On a gripper jaw's plastic lever, this piece gives a steel piston something hard to push on and gives an inductive switch something to see. Heights are from the jaw's pivot: the lever is 8 mm wide and 4 mm thick and ends at 17.2 mm, and the piston's R6 nose presses with 55 N and wanders from 15.0 to 16.2 mm as the jaw swings from 2° past parallel to 8° open. The 4 mm switch looks down on the lever's end, centred 0.5 mm outboard of the pivot, and must see metal with the jaw parallel but almost none when it is open. It must stay put for 7 million strokes a year at up to 90 °C; 6,000 are needed.

An R6 steel nose under 55 N presses with about 1.5 GPa, which would dent soft stainless. The strip is therefore 420, stamped and bent soft from 0.3 mm stock, then hardened.

It is a channel 3.8 mm wide that wraps the lever's end. The web spans 7 mm, from 10.2 to 17.2 mm above the pivot. It stays flat up to 16.7 mm, so the nose never reaches the bend.

The top leg is the switch's target, and it is deliberately short at 1.2 mm. With the jaw 8° open, the lever's end has moved 2.4 mm inboard and only 0.3 mm of the leg is still under the switch's edge. At parallel almost the whole leg lies beneath it.

The lower leg is 1.4 mm long and bent 10° past square, which hooks the strip into the plastic that is moulded round it.

The model, in CadQuery:

```python
"""Lever strip. A channel: its web faces the piston and its top leg the sensor. The origin is the middle of the web's inner face."""

from math import cos, radians, sin
import cadquery as cq

STRIP_T, STRIP_W, STRIP_BEND_R = 0.3, 3.8, 0.5
STRIP_SPAN, STRIP_TOP_LEG, STRIP_LOW_LEG = 7, 1.2, 1.4
STRIP_HOOK = 10  # degrees past square: the lower leg anchors the strip in the moulding

half = STRIP_SPAN / 2
c, s = cos(radians(STRIP_HOOK)), sin(radians(STRIP_HOOK))
hook = (STRIP_LOW_LEG * c, STRIP_LOW_LEG * s - half)
inner = [hook, (0, -half), (0, half), (STRIP_TOP_LEG, half)]
outer = [
    (STRIP_TOP_LEG, half + STRIP_T),
    (-STRIP_T, half + STRIP_T),
    (-STRIP_T, -half - STRIP_T * (1 + s) / c),
    (hook[0] + STRIP_T * s, hook[1] - STRIP_T * c),
]

strip = cq.Workplane("XZ").polyline(inner + outer).close().extrude(STRIP_W / 2, both=True)
# bends: inside, then outside
strip = strip.edges("|Y").filter(lambda e: abs(e.Center().x) < 1e-4).fillet(STRIP_BEND_R)
strip = strip.edges("|Y").filter(lambda e: abs(e.Center().x + STRIP_T) < 1e-4).fillet(STRIP_BEND_R + STRIP_T)

result = strip
```
